- A round, translucent ear for each side of a toy robot's head.
- Datum: the flat on the helmet's side; outward is plus.
- The helmet has a hole of 22 mm there. The seam between its front and rear halves runs through the hole's middle, and the halves close after the ear is in place.
- The wall round the hole is 2.8 thick. The flat seat is about 26 across.
- Inside, at least 5 mm behind the wall are free.
- The ears are the widest points of the head: they take falls from 1 m. Outward room 8 mm.
- A child may pull with 70 N.
- 400,000 a year, put in by hand.

Since the seam splits the hole, the ear can be trapped there like a grommet, with no screw or glue. A neck of 21.7 mm passes through the 22 mm hole. Behind the wall a flange of 24.5 mm holds it. The groove is 3.25 mm wide for a 2.8 mm wall, so the halves close without forcing. A 70 N pull shears the flange's root over π × 21.7 × 1.1 = 75 mm², which is under 1 MPa.

The groove can't be drawn straight out of the mould, so two slides form it. Polycarbonate takes the falls.

Outside, the cap is 27.2 mm across and 6.5 high, and covers the hole's edge. Six sloping facets and a sunk face with a hub and spokes give it relief. It is hollow from behind, which leaves 1.1 mm at the face and 1.2 to 1.4 in the neck. The rim outside the neck stays about 4 mm thick and cools last.

The model, in build123d:

```python
"""Ear cap. z = 0 lies on the helmet; the groove below it straddles the seam."""

import math
from build123d import *

GAP = 0.15  # between mouldings that lie in each other
EAR_WALL = 2.8
EAR_D = 27.2
EAR_H = 6.5
EAR_HOLE = 22
EAR_FLATS = 27.8


def tan(degrees):
    return math.tan(math.radians(degrees))


def axle_z(x, d, z0, z1):
    return Solid.make_cylinder(d / 2, z1 - z0, Plane((x, 0, z0)))


def turned(*points):
    """A body of revolution about z, from its (radius, z) corners."""
    return Solid.revolve(Face(Wire.make_polygon([(r, 0, z) for r, z in points])), 360, Axis.Z)


def hexagon(across, z0, z1, draft=0):
    ends = [((across / 2 + (z - z0) * tan(draft)) / math.cos(math.radians(30)), z) for z in (z0, z1)]
    return Solid.make_loft([Wire.make_polygon([(r * math.cos(k * math.pi / 3), r * math.sin(k * math.pi / 3), z) for k in range(6)]) for r, z in ends], ruled=True)


r, neck, under = EAR_D / 2, EAR_HOLE / 2 - GAP, -EAR_WALL - 0.45
with BuildPart() as ear:
    add(turned((0, EAR_H - 0.7), (6.6, EAR_H - 0.7), (7.2, EAR_H), (9.6, EAR_H), (r - 1.1, EAR_H - 2.3), (r, 0), (neck, 0), (neck, under), (neck + 1.4, under), (neck + 1.4, under - 1.1),
               (neck - 1.2, under - 1.1), (neck - 1.4, EAR_H - 3.4), (neck - 2.6, EAR_H - 1.8), (0, EAR_H - 1.8)))
    add(axle_z(0, EAR_D + 2, 0.5, EAR_H).cut(hexagon(EAR_FLATS, 0, EAR_H + 1, -30)), mode=Mode.SUBTRACT)  # six facets
    with BuildSketch(Plane.XY.offset(EAR_H - 0.7)):  # a hub and spokes in the sunk face
        Circle(2.4)
        for angle in (0, 90):
            Rectangle(13.8, 1.3, angle)
    extrude(amount=0.5)

result = ear.part
```
